A 7-inch (177.8 mm) propeller is needed for a quadcopter, turning clockwise seen from above, to give 25 N at 21,500 rpm from 0.38 N m. It sits on a flat seat 12 mm across, over a 5 mm stud that stands 14 mm high, and is clamped by a flanged M5 nut 6.5 mm tall; the next propeller's axis is 192 mm away. It will strike grass and twigs, and customers change it often: 40,000 a year go into new aircraft.

Polycarbonate bends and recovers where a stiffer plastic would snap, and it moulds well in this number. Three blades share the thrust within the fixed diameter. Their twist gives a 4-inch pitch over the outer part: 2π x 70 x tan 13° = 102 mm.

The hub is 7 mm high, which leaves the nut its full thread on the stud. Six blind holes thin its walls to about 1.2 mm, nearer the blades' thickness, so it cools without sinking. They lie behind the blades' middles and between the blades, away from the blades' edges.

Each 2.3 g blade pulls outward with about 480 N, so a 1.5 mm blend runs round its root. I estimate 58 MPa there against a yield of 62, which a spin test must confirm. The blade is about 1.9 mm thick at its widest chord of 21.6 mm. Close to the 0.4 mm trailing edge it is already about 1 mm thick, so the melt can reach the edge; that adds some drag.

CAD program (CadQuery, mm):

```python
"""Propeller CW."""

import math
import cadquery as cq

SIDES = (1, -1)
LEAD_IN = 0.3
PROP_D, BLADES, HUB_D, HUB_H, HUB_BORE = 177.8, 3, 13.5, 7, 5.1
BLADE = [(4.5, 4.2, -4.2, 24, 3.7), (11, 6, -6, 24, 3), (18, 8.4, -7.8, 22.5, 2.45), (26, 10.2, -9.2, 21, 2.1), (35, 10.8, -9.5, 20, 2),
         (46, 10.3, -8.7, 18, 1.8), (58, 9.1, -7.4, 15.5, 1.6), (70, 7.4, -6.1, 13, 1.5), (79, 5.8, -5.1, 11.5, 1.4), (84.5, 4.7, -4.5, 10.8, 1.35),
         (87.5, 3.3, -4.1, 10.5, 1.3), (PROP_D / 2 - 0.1, 1.2, -3.6, 10.3, 1.3)]
AEROFOIL = [(0, 0), (0.05, 0.5), (0.17, 0.85), (0.36, 1), (0.6, 0.82), (0.8, 0.48), (1, 0)]  # share of the chord, share of the thickness
BLADE_Z, CAMBER, NOSE_D, TAIL_D = 2.6, 0.035, 0.7, 0.4  # the last two: thickness of the leading and the trailing edge
RUN_OUT = (1.1, 1.05)  # so far ahead of its trailing edge the blade is so thick, for the melt to reach the edge
ROOT_R = 1.5  # the blend round each blade's root
HUB_CORES = (4.6, 1.8, 5)  # radius, diameter and depth of the holes that thin the hub; none lies behind a blade's edge


def camber_point(station, share):
    """A point of the blade's mean line, from the leading edge (0) to the trailing edge (1)."""
    r, lead, trail, angle, _ = station
    chord = lead - trail
    rise = chord * math.tan(math.radians(angle))
    return cq.Vector(r, share * chord - lead, BLADE_Z + rise * (0.5 - share) + CAMBER * chord * 4 * share * (1 - share))


def blade_section(station):
    """A round nose, and a tail that runs out thin."""
    nose, run_out, tail = [size / (station[1] - station[2]) for size in (NOSE_D / 2, RUN_OUT[0], TAIL_D / 2)]
    edges = [NOSE_D + share * (RUN_OUT[1] - NOSE_D) for share, _ in AEROFOIL]
    shares = [*[nose + share * (1 - nose - run_out) for share, _ in AEROFOIL], 1 - tail]
    depths = [*[edge + full * (station[4] - edge) for edge, (_, full) in zip(edges, AEROFOIL)], TAIL_D]
    upper, lower = [[camber_point(station, share) + cq.Vector(0, 0, way * depth / 2) for share, depth in zip(shares, depths)] for way in SIDES]
    back, face = [cq.Edge.makeSpline(flank, parameters=shares) for flank in (upper, lower)]
    ends = [cq.Edge.makeBezier([back.positionAt(end), back.positionAt(end) + back.tangentAt(end) * reach,
                                face.positionAt(end) + face.tangentAt(end) * reach, face.positionAt(end)])
            for end, reach in ((0, -0.55 * NOSE_D), (1, 0.55 * TAIL_D))]
    return cq.Wire.assembleEdges([back, ends[1], face, ends[0]])


def propeller():
    """The hub with its blades, blended at the roots."""
    blade = cq.Workplane(obj=cq.Solid.makeLoft([blade_section(station) for station in BLADE]))
    r, draft = HUB_D / 2, 0.15 / HUB_H

    # the blends run out over both faces of the hub
    hub = cq.Solid.makeCone(r + draft * ROOT_R, r - draft * (HUB_H + ROOT_R), HUB_H + 2 * ROOT_R, pnt=cq.Vector(0, 0, -ROOT_R))
    prop = cq.Workplane(obj=hub).rotate((0, 0, 0), (0, 0, 1), 180 / BLADES)
    for i in range(BLADES):
        prop = prop.union(blade.rotate((0, 0, 0), (0, 0, 1), i * 360 / BLADES))
    roots = [edge for root in prop.faces("%CONE").val().innerWires() for edge in root.Edges()]
    prop = prop.newObject(roots).fillet(ROOT_R)
    prop = prop.cut(cq.Workplane("XY").circle(r + ROOT_R).extrude(-2 * ROOT_R))
    prop = prop.cut(cq.Workplane("XY", origin=(0, 0, HUB_H)).circle(r + ROOT_R).extrude(2 * ROOT_R))

    bore = (
        cq.Workplane("XZ")
        .polyline([(0, 0), (HUB_BORE / 2 + LEAD_IN, 0), (HUB_BORE / 2 + 0.07, LEAD_IN), (HUB_BORE / 2, HUB_H), (0, HUB_H)])
        .close()
        .revolve(360, (0, 0, 0), (0, 1, 0))
    )
    core = cq.Solid.makeCone(HUB_CORES[1] / 2, HUB_CORES[1] / 2 - 0.1, HUB_CORES[2])
    cores = cq.Workplane("XY").polarArray(HUB_CORES[0], 0, 360, 2 * BLADES).eachpoint(lambda loc: core.moved(loc))
    return prop.cut(bore).cut(cores)


result = propeller()
```
